In a vacuum gripper for cardboard cases, this plate closes the vacuum chamber from below and carries a foam pad. It comes off together with the pad when that is worn. Everything is measured from the pad's centre.

- Pad: 310 × 160 mm with 50 mm corners, glued on over its whole face. It has 16 cells, 18 mm wide, at x = ±12.5, ±37.5, ±62.5 and ±87.5, each from 10 to 68 mm on either side of the long centreline.
- Each cell draws through its own check valve, with an M5 thread 4 mm long and an 8 mm hexagon.
- Chamber: its pocket is 194 × 70 mm. It has M4 threads at (±62.5, ±49), reached through the cells. Each screw has a bonded seal, 7 mm across, under its head, which keeps outside air from its cell.
- Up to 0.6 bar of vacuum in the chamber, also with all cells open and their valves shut.
- Case up to 17.5 kg. Keep the plate light.
- 40 a year.

The heaviest load comes when all valves are shut: full vacuum above the plate and open air below, over a pocket 70 mm wide. With 3 mm of 5052 aluminium the bending stress is 0.75 × 0.06 × 70² / 3² ≈ 25 MPa, and the plate bows by about 0.1 mm. That is stiff enough for the chamber's seal and still light. The case's 172 N, shared by four screws, is small beside this.

The outline follows the pad, so the foam is backed to its edge. It is cut by laser, and its edges are broken by 0.3 mm for the hands that change it. Black paint covers it.

Sixteen M5 threads lie 24 mm from the centreline. There each valve is inside its cell and also opens into the pocket, which ends at 35 mm. In 3 mm of sheet an M5 has almost four turns, enough for a valve that carries no load.

Four plain 4.5 mm holes take the M4 screws.

The part in FreeCAD (millimetres):

```python
"""Suction plate."""

import FreeCAD as App
import Part
from FreeCAD import Vector

EDGE_BREAK = 0.3  # chamfer on the cut edges of panels
CLEARANCE = {3: 3.4, 4: 4.5, 5: 5.5, 6: 6.6, 8: 9, 10: 11, 12: 13.5, 16: 17.5}


def corners_of(x, y):
    return [(i * x / 2, j * y / 2) for i, j in ((1, 1), (-1, 1), (-1, -1), (1, -1))]


PAD = (310, 160, 50)
PLATE_T = 3
CELL_PITCH, VALVE_ROWS, SCREW_ROWS = 25, 24, 49
CELL_VALVES = [(CELL_PITCH * (i - 3.5), VALVE_ROWS * j) for i in range(8) for j in (-1, 1)]
PLATE_SCREWS = corners_of(5 * CELL_PITCH, 2 * SCREW_ROWS)  # each lies open in a cell, on a bonded seal: plate, valves and pad come off as one
PORT_M = 5
PLATE_HOLES = [(CLEARANCE[4], PLATE_SCREWS), (PORT_M, CELL_VALVES)]

length, width, radius = PAD
plate = Part.makeBox(length, width, PLATE_T, Vector(-length / 2, -width / 2, 0))
plate = plate.makeFillet(radius, [e for e in plate.Edges if e.BoundBox.ZLength > PLATE_T / 2])
plate = plate.makeChamfer(EDGE_BREAK, [e for e in plate.Edges if e.BoundBox.ZLength < PLATE_T / 2])

holes = [
    Part.makeCylinder(d / 2, PLATE_T + 0.4, Vector(x, y, -0.2))
    for d, points in PLATE_HOLES
    for x, y in points
]
plate = plate.cut(holes)

result = plate
Part.show(result)
```
